Two steel rods trail behind a small robot and stop it from going over backwards. Each needs a holder at the rear of the deck; 600 a year.

- The rod is 6 mm in diameter and 245 mm long. It points to the rear, drooping 3 degrees, with its tip about level with the deck's surface.
- The tip takes 20 N upward.
- The user pulls the rod out for steep ramps and puts it back to the same depth, with one common hand tool.
- The deck is 2.5 mm aluminium sheet, reachable from below at assembly. Its flat part offers 33 mm of length up to the rear edge.
- A flush screw head, 6.3 mm across, lies 10 mm outboard of the rod's line and must stay reachable.
- Expect soil, damp and knocks.

The long rod makes a small force large: 20 N at about 260 mm from the holder's front edge is 5.2 N m. So the holder uses nearly all the length there is, 31.5 mm, and is milled from solid 6061-T6.

Two M3 threads from below sit 9 and 24 mm from the front edge, about which the block tips. The rear screw carries about 190 N, which is light for M3.

The bore is 6.2 mm and blind, so the rod always returns to the same depth, with 16.5 mm held. It slopes down 3 degrees and leaves the rear face 11.6 mm above the deck, which brings the tip level with it. An M5 lock screw comes from above, through about 6 mm of metal.

The block is 12.5 mm wide, to leave the neighbouring screw head free. It is 21 mm high at the rear and slopes down to the front, where there is no rod to hold.

The model, in FreeCAD:

```python
"""Rod holder."""

import math
import FreeCAD as App
import Part
from FreeCAD import Vector

holder_w = 12.5
holder_l = 31.5
holder_h = 21
holder_toe, holder_slope_l, holder_lock_y = 5.5, 17, 24
holder_outline = [(0, 0), (holder_l, 0), (holder_l, holder_h), (holder_slope_l, holder_h), (0, holder_toe)]
holder_screws_y, holder_tap = (9, 24), 7
rod_droop = 3
rod_z = 12
rod_in = 9
rod_bore = 6.2
rod_way = Vector(0, math.cos(math.radians(rod_droop)), -math.sin(math.radians(rod_droop)))
rod_start = Vector(0, holder_lock_y, rod_z) - rod_way * rod_in


def make_rod_holder():
    points = [Vector(-holder_w / 2, y, z) for y, z in holder_outline]
    outline = Part.makePolygon(points + points[:1])
    holder = Part.Face(outline).extrude(Vector(holder_w, 0, 0))
    holder = holder.cut(Part.makeCylinder(rod_bore / 2, holder_l, rod_start, rod_way))
    holder = holder.cut(Part.makeCylinder(2.5, holder_h, Vector(0, holder_lock_y, rod_z)))
    for y in holder_screws_y:
        holder = holder.cut(Part.makeCylinder(1.5, holder_tap, Vector(0, y, 0)))
    return holder


result = make_rod_holder()
Part.show(result)
```
